A demolition robot's breaker bolts to a steel plate, and two ears on the back of that plate hang it on the arm. Please design the ear.

Datum: the wrist pin, with y toward the breaker, z across it and x along the pin. The plate's back face is at y = 78. A second 25 mm pin at (y, z) = (27, 129) takes the link that tilts the tool. Both pins are 25 mm and carry bosses 98 mm wide between the ears. Each pin end is a cone, and a slit sleeve driven up it locks the pin in the outer 7 mm of the ear's hole. The plate's bolts have 24 mm washers at x = 27 and 78, z = -67 and 171, so the ear must stay within x = 49 to 66.

The breaker thrusts back with 4 kN. The link is worse: up to 45 kN, shared by two ears. As the tool tilts, its line swings from 30 degrees off y, away from the wrist, to 70 degrees off y, toward it. Constant hammering, dust and knocks against walls. 600 a year.

The link's force runs partly at the plate and partly toward the wrist. The shortest path for the first part is a foot directly behind the link's pin. The ear therefore meets the plate in two feet: one 40 mm long behind the link's pin, the other 47 mm long behind the wrist pin. Between them the edge is cut back in a rounded notch, which leaves a web about 35 mm wide from pin to pin for the second part.

In 12.7 mm S355 each ear takes 22.5 kN. The pin's sleeve presses on its 7 mm of the hole with up to 129 MPa, and the 40 mm foot has at most 44 MPa of direct stress. The web is stressed more than the foot: up to 21 kN runs along it, as much as 8 mm off its middle, which makes 48 MPa direct and 65 MPa in bending, 113 MPa in all. S355 yields at 355 MPa, so the ear holds this peak. Hammering swings the stress far less: the breaker's 4 kN runs 52 mm from the wrist pin, and the link's line passes that pin at 69 mm or more, so the link's force swings by at most 4 x 52 / 69 = 3 kN and the web's stress by about 8 MPa. That is far below the fatigue limit of a laser-cut edge, and the locked pin can't work in its hole. The pair measures 125 mm over the outside, which puts each ear between x = 49.8 and 62.5: 0.8 mm off the bosses and 3.5 mm inside the bolts' washers.

It is laser-cut flat. Large radii round both pins leave no corner to catch on a wall. The two pin holes are reamed after welding, in line with the other ear's.

The part in CadQuery (millimetres):

```python
"""Holder ear. y and z start at the wrist pin, as in the brief, but x = 0 is a face of the ear: one ear stands with it at x = 49.8, the other at x = -62.5."""

import cadquery as cq

T13 = 12.7
PIN = 25
HOLDER_PIN = (27, 129)
HOLDER_FACE = 78


def make_holder_ear():
    # corners (y, z), or (y, z, radius) if round
    corners = [
        (HOLDER_FACE, -42),
        (-34, -30, 29),
        (-28, 34, 29),
        (10, 70, 35),
        (-8, 160, 29),
        (50, 162, 20),
        (HOLDER_FACE, 152),
        (HOLDER_FACE, 112),
        (42, 85, 14),
        (34, 25, 14),
        (HOLDER_FACE, 5),
    ]
    part = (
        cq.Workplane("YZ")
        .polyline([c[:2] for c in corners])
        .close()
        .pushPoints([(0, 0), HOLDER_PIN])
        .circle(PIN / 2)
        .extrude(T13)
    )
    for y, z, radius in (c for c in corners if len(c) == 3):
        part = part.edges(cq.selectors.NearestToPointSelector((T13 / 2, y, z))).fillet(radius)
    return part


result = make_holder_ear()
```
